Whenever a wafer probe card is out of its machine, its needles need a cover that clears their tips by 3 mm, stays on when the card is turned over, pulls off by hand and doesn't build up static beside the electronics. Measured from the board's face, the tips reach 11.4 high, on a head 68 across and 10.9 high, which stands on a steel ring 90 across and 5.2 high with a 1 mm chamfer round its top edge; the cover may touch only the ring's rim and the board. A card of up to 20 kg may be set down on it at room temperature, which puts 200 N on the cover, and 100 covers are needed a year.

The ring's rim is the one thing to grip, so the cap is a cup whose wall is slit into twelve fingers. Their 89.8 bore is sprung open by 0.1 a side on the 90 ring. Each finger is about 21 wide, 1.5 thick and bent 8.8 from its root, so it presses with 3 × 2300 × 5.9 × 0.1 / 8.8³ = 6 N. With friction of 0.3, twelve hold the cap with about 20 N, which a hand can overcome. An unslit wall would have to stretch all round to go on.

The fingers stand on the board, and the bore is 15 deep, which leaves 3.6 over the tips. A card set down loads the finger ends with only 200 / (12 × 21 × 1.5) = 0.5 MPa. The floor is 5 thick.

Antistatic polycarbonate is tough enough to flex at every fitting and doesn't hold a charge. The cap is milled from plate, as 100 a year don't pay for a mould. The slits are cut first, while the wall is still backed.

CAD program (OpenSCAD, mm):

```openscad
// Tip cap. Open side up. Its fingers grip the ring's rim and stand on the board, so that it bears the card clear of the tips.

$fn = 192;
eps = 0.01;

RING_D = 90;
CAP_H = 20;
CAP_DEPTH = 15;
CAP_WALL = 1.5;
CAP_BORE = RING_D - 0.2;
CAP_FINGERS = 12;
CAP_SLIT = [3, 13];  // width, depth; the fingers hold with 20 N

module cap() {
    difference() {
        cylinder(h = CAP_H, r = CAP_BORE / 2 + CAP_WALL);

        translate([0, 0, CAP_H - CAP_DEPTH])
            cylinder(h = CAP_DEPTH + eps, r = CAP_BORE / 2);

        for (i = [0 : CAP_FINGERS - 1])
            rotate([0, 0, i * 360 / CAP_FINGERS])
                translate([CAP_BORE / 2 - 2 * CAP_WALL, -CAP_SLIT[0] / 2, CAP_H - CAP_SLIT[1]])
                    cube([4 * CAP_WALL, CAP_SLIT[0], CAP_SLIT[1] + eps]);
    }
}

cap();
```
